At the back of a robot's base, one plate carries everything that is plugged in from outside and closes a box that must stay IP54. The box has an opening 148 wide and 98 high, a 1 mm gasket, and six M5 threads at x = ±83, y = −52, 0 and 52 from the opening's centre, with x counted to the left and y downward, seen from outside.

The plate has to hold a power socket at (0, 28), which needs a 108 by 35 cut-out and four M4 screws at ±65 and ±16 from its own centre. It also holds a 28 mm signal socket at (38, −28) and a 12 mm air union at (62, −4), both with lock nuts. Inside, a small circuit board hangs on four stand-offs with 4.2 mm shanks, at x = −65 and 11, y = −42 and 4. Plugs are pushed and pulled by hand. 300 a year are needed.

Almost everything here is a hole in the right place, so I laser-cut the plate from flat S235 and zinc plate it against damp. At 300 a year that needs no tool, and a changed socket costs only a new cutting file.

The outline is 180 by 128 with 6 mm corners. It overlaps the opening by 16 mm at the sides and 15 above and below, enough for the gasket and the eight 5.5 mm screw holes.

The base's six threads alone would not keep the box at IP54, for they leave the plate's top and bottom edges without a screw for 166 mm. To squeeze the rubber by 0.2 mm takes about 1 N/mm², or 30 N per mm of length on both edges together. Under that even a plate without cut-outs would bow 2 mm, and the gasket would lie slack in the middle. So the plate has two more screw holes, at (0, ±57), which halve the span and keep the bow near 0.1 mm. They need a match on the other side: I ask the gasket's designer for the same two 5.5 mm holes, and the base's designer for two more M5 threads there, 11 mm deep.

Thickness is 4 mm. The power socket's M4 screws then find more than five threads in the plate itself, and need no loose nuts behind it. The round cut-outs are 0.3 mm over the socket threads. The stand-off holes are drilled to 4.2 mm, since the shanks are pressed in. The nearest stand-off hole keeps 4.4 mm of metal to the power cut-out.

The model, in build123d:

```python
"""Connector plate."""

from functools import cache
from typing import NamedTuple
from build123d import *

class Thread(NamedTuple):
    pitch: float
    core: float
    clear: float
    head: float
    sink: float  # counterbore
    key: float


M = {3: Thread(0.5, 2.5, 3.4, 5.5, 6.5, 2.5), 4: Thread(0.7, 3.3, 4.5, 7, 8, 3), 5: Thread(0.8, 4.2, 5.5, 8.5, 10, 4),
     6: Thread(1, 5, 6.6, 10, 11, 5), 8: Thread(1.25, 6.8, 9, 13, 15, 6), 10: Thread(1.5, 8.5, 11, 16, 18, 8),
     12: Thread(1.75, 10.2, 13.5, 18, 20, 10), 16: Thread(2, 14, 17.5, 24, 32, 14)}


def corners(x, y):
    return [(x, y), (-x, y), (-x, -y), (x, -y)]


HATCH_SCREWS = [(y, z) for y in (-83, 83) for z in (-52, 0, 52)] + [(0, -57), (0, 57)]  # the last two keep the long edges down on the gasket
PLATE_WIDE, PLATE_HIGH, PLATE_T = 180, 128, 4
POWER_AT = (0, 28)
POWER_CUT = (108, 35)
POWER_HOLES = corners(65, 16)
SIGNAL_AT, SIGNAL_D, AIR_AT, AIR_D = (38, -28), 28, (62, -4), 12
BOARD_AT = (-27, -19)
BOARD_HOLES = corners(23, 38)
STANDOFF_HOLE = 4.2
CUTS = []
DOWN = (Align.CENTER, Align.CENTER, Align.MAX)


def note(kind, name, at, **sizes):
    CUTS.append(dict(kind=kind, name=name, at=at, **sizes))


def sunk(at, points, d, depth, above=0):
    with Locations(at.offset(above)), Locations(*points):
        Cylinder(d / 2, depth + above, align=DOWN, mode=Mode.SUBTRACT)


def drill(name, at, points, d, depth, ream=False, above=0, through=True):
    note("drill", name, at, points=points, d=d, depth=depth, ream=ream, above=above, through=through)
    sunk(at, points, d, depth, above)


def tap(name, at, points, size, depth, through=False, drilled=0, above=0, fine=0):
    pitch, core = (fine, size - fine) if fine else M[size][:2]
    drilled = drilled or depth + (0 if through else 3 * pitch)
    note("tap", name, at, points=points, size=size, pitch=pitch, core=core, fine=fine, depth=depth, drilled=drilled, through=through, above=above)
    sunk(at, points, size, depth, above)
    if drilled > depth:
        sunk(at, points, core, drilled)


def holes(points, d):
    """Cut-outs in the sketch being drawn."""
    with Locations(*points):
        Circle(d / 2, mode=Mode.SUBTRACT)


def plate(outline, thick):
    note("blank", "outline", Plane.XY, outline=outline, thick=thick)
    extrude(outline, thick, dir=(0, 0, 1))


POWER_SCREWS = [(POWER_AT[0] + x, POWER_AT[1] + y) for x, y in POWER_HOLES]
STANDOFFS = [(BOARD_AT[0] + y, BOARD_AT[1] + x) for x, y in BOARD_HOLES]


@cache
def make_connector_plate():
    with BuildPart() as part:
        with BuildSketch(mode=Mode.PRIVATE) as outline:
            RectangleRounded(PLATE_WIDE, PLATE_HIGH, 6)
            holes(HATCH_SCREWS, M[5].clear)
            holes([SIGNAL_AT], SIGNAL_D + 0.3)
            holes([AIR_AT], AIR_D + 0.3)
            with Locations(POWER_AT):
                RectangleRounded(*POWER_CUT, 2, mode=Mode.SUBTRACT)
        plate(outline.sketch, PLATE_T)
        tap("power inlet screws", Plane.XY.offset(PLATE_T), POWER_SCREWS, 4, PLATE_T, through=True)
        drill("stand-offs", Plane.XY.offset(PLATE_T), STANDOFFS, STANDOFF_HOLE, PLATE_T)
    return part.part


result = make_connector_plate()
```
